- Carries the upright sensor board of a toy robot and hangs from the roof; 20,000 a year.
- Datum: the board's rear face, midway between its two distance sensors; y up, z to the rear, mm.
- Board: 1.6 thick, 53 wide, y = −29 to 19.5. Screws x = ±20 at y = −25.5 and 15.5; 2 mm locating holes at x = ±22.3, y = 0. A plug stands on its rear at y = 8, x = −6 to 12.
- Roof: bosses for 2.2 mm screws at x = ±16, z = 10.1, faces at y = 21; plain pads at x = ±21.5, z = 32.6, y = 20.8.
- A battery cell, 18.4 across, lies along z below, its top at y = −24.7 and its end at z = 2.1. Keep it down in a fall.
- A thumb pushes a sensor back with 70 N at x = ±13, y = 0. The board's foot is stopped separately at y = −29.
- Assembly must be able to set the board slightly forward.

With the foot stopped, the roof has to take 70 × 29 / 50 = 41 N. Two screws alone would let the frame swing back, so its flange runs on as two braces that bear on the rear pads, 22.5 mm behind the screws.

It is one ABS moulding: a 2 mm web, 51 mm wide, with a flange round its top and sides. Bosses hold the board 4.2 mm off the web, which leaves room for chips. Two posts back the board right beside the sensors, where the thumb pushes. Their dowels locate it, and one is flattened so that scatter in the holes' spacing doesn't jam it.

A window lets the plug through and an arch clears the cell. The bar between them passes 0.8 mm over the cell's end and keeps it down.

The roof screws sit in slots open to the rear, set 0.2 mm forward, so the frame can be slid into place before tightening. Being open along the pull, the slots need no slide.

The part in OpenSCAD (millimetres):

```openscad
// Face frame. z = 0 lies on the web's front face, 4.2 behind the brief's datum; x and y are the brief's.
//
// The constants are places in the robot, whose y runs to the rear and z up from the ground. The eyes are the distance sensors.

$fn = 96;
eps = 0.01;

SIDES = [-1, 1];  // the two signs of x
FLIP = [180, 0, 0];
DEPTH = 86;
SEAM = 28.5;
DRAFT = 0.6;  // degrees, on the deep faces
SLOPE = tan(DRAFT);
SNUG = 0.05;
SMALL_PILOT = 1.8;
SMALL_CLEAR = 2.4;
SMALL_BOSS = 4.6;
// bevel at the mouths of holes and the dowels' tips; how far the dowels stand out of the board
LEAD_IN = 0.3;
ROOT_R = 0.5;
EYE_Z = 65.5;
EYE_PROUD = 4.8;
CAN_H = 12;
CAN_FOOT = 1.2;
BOARD_T = 1.6;
FACE_Y = -(DEPTH / 2 - (EYE_Z - SEAM) * SLOPE) - EYE_PROUD + CAN_H + CAN_FOOT;  // front of the face board
FACE_LOW = 36.5;
FACE_SCREWS = [for (x = [-20, 20], z = [40, 81]) [x, z - EYE_Z]];  // from between the eyes
// two posts back the board beside the eyes and locate it
DOWEL_X = 22.3;
DOWEL_D = 2;
DOWEL_POST = 3.6;
FRAME_W = 51;
FRAME_BAR = 8.5;
FRAME_T = 2;
FRAME_GAP = 4.2;
FRAME_DEEP = 10;
FRAME_TOP = 86.5;
FRAME_SCREW_X = 16;
FRAME_SCREW_Y = -22.5;
FRAME_SET = 0.2;
BRACE_Y = 0;
BRACE_H = 14;
FRAME_Y = FACE_Y + BOARD_T + FRAME_GAP;
BOARD_TOP = 18.2;
CELL_D = 18.4;
CELL_UP = 13.4;
KEEPER_GAP = 0.8;
CELL_Z = BOARD_TOP + CELL_UP;
KEEPER_Z = CELL_Z + CELL_D / 2 + KEEPER_GAP;

// A rectangle with round corners.
module rounded(w, h, r) {
    offset(r) square([w - 2 * r, h - 2 * r], center = true);
}

// A block with round corners on z = 0, which narrows upwards by the draft.
module drafted(w, h, r, length) {
    hull()
        for (x = SIDES, y = SIDES)
            translate([x * (w / 2 - r), y * (h / 2 - r), 0])
                cylinder(h = length, r1 = r, r2 = r - length * SLOPE);
}

// A drafted boss on z = 0, d across at its tip.
module post(d, h) {
    translate([0, 0, -eps])
        cylinder(h = h + eps, r1 = d / 2 + (h + eps) * SLOPE, r2 = d / 2);
}

// A drafted hole with a lead-in, down from z = 0.
module pilot(d, depth) {
    translate([0, 0, -depth - eps])
        cylinder(h = depth + eps, r1 = d / 2 - (depth + eps) * SLOPE, r2 = d / 2);
    translate([0, 0, -2 * LEAD_IN])
        cylinder(h = 2 * LEAD_IN + eps, r1 = d / 2 - LEAD_IN, r2 = d / 2 + LEAD_IN + eps);
}

// A dowel on z = 0 with a bevelled tip, flattened to a width in x.
module dowel(width) {
    r = DOWEL_D / 2 - SNUG;
    h = FRAME_GAP + BOARD_T + ROOT_R;
    intersection() {
        rotate_extrude()
            polygon([[0, 0], [r, 0], [r, h - LEAD_IN], [r - LEAD_IN, h], [0, h]]);
        cube([width, 2 * DOWEL_D, 2 * h + 1], center = true);
    }
}

// Carries the face board and hangs from the roof; z points to the rear, y up from the eyes
screw = FRAME_SCREW_Y - FRAME_Y;
reach = BRACE_Y - FRAME_Y + SMALL_BOSS / 2;
low = FACE_LOW - EYE_Z;
keeper = KEEPER_Z - EYE_Z;
top = FRAME_TOP - EYE_Z + screw * SLOPE;

difference() {
    union() {
        translate([0, (low + top) / 2, 0])
            drafted(FRAME_W, top - low, FRAME_T + 1, reach);
        for (p = FACE_SCREWS)
            translate([p[0], p[1], 0]) rotate(FLIP)
                post(SMALL_BOSS, FRAME_GAP);
        // Two posts back the board beside the eyes; their dowels set the eyes' height, and one is flattened to take up the span's scatter
        for (side = SIDES)
            translate([side * DOWEL_X, 0, 0]) rotate(FLIP) {
                post(DOWEL_POST, FRAME_GAP);
                dowel(side > 0 ? DOWEL_D - ROOT_R : DOWEL_D);
            }
    }

    // Leaves a web with a flange round its top and sides
    translate([0, low - FRAME_T + (reach - 2 * screw) * SLOPE, reach + eps])
        mirror([0, 0, 1])
            drafted(FRAME_W - 2 * FRAME_T, 2 * (top - low), 1, reach - FRAME_T + eps);

    // The flange runs on as two braces, which lead a push on the eyes into the roof
    rotate([90, 0, 90])
        linear_extrude(2 * FRAME_W, center = true)
            polygon([
                [low, FRAME_DEEP],
                [top - BRACE_H, FRAME_DEEP],
                [top - 2 * FRAME_T, reach],
                [top - 2 * FRAME_T, reach + 1],
                [low, reach + 1]
            ]);
    translate([-FRAME_SCREW_X, top - BRACE_H, FRAME_DEEP])
        cube([2 * FRAME_SCREW_X, 2 * BRACE_H, reach]);

    // A window for the plug and an arch for the cell, with the keeper bar between them
    translate([0, 0, -eps])
        linear_extrude(FRAME_T + 2 * eps) {
            translate([0, (keeper + top) / 2])
                rounded(FRAME_W - 2 * FRAME_BAR, top - keeper - 2 * FRAME_BAR, 3);
            translate([0, low])
                rounded(FRAME_W - 2 * FRAME_BAR, 2 * (keeper - low), 3);
        }

    for (p = FACE_SCREWS)
        translate([p[0], p[1], -FRAME_GAP]) rotate(FLIP)
            pilot(SMALL_PILOT, FRAME_GAP + FRAME_T);

    // Slots for the roof screws, open to the rear, so that the frame can be slid forward to set the board
    translate([0, top, 0])
        rotate([90, 0, 0])
            linear_extrude(FRAME_T + 1)
                for (side = SIDES)
                    translate([side * FRAME_SCREW_X, screw - FRAME_SET]) {
                        circle(SMALL_CLEAR / 2);
                        polygon([
                            [-SMALL_CLEAR / 2, 0],
                            [SMALL_CLEAR / 2, 0],
                            [SMALL_CLEAR / 2 + LEAD_IN, reach],
                            [-SMALL_CLEAR / 2 - LEAD_IN, reach]
                        ]);
                    }
}
```
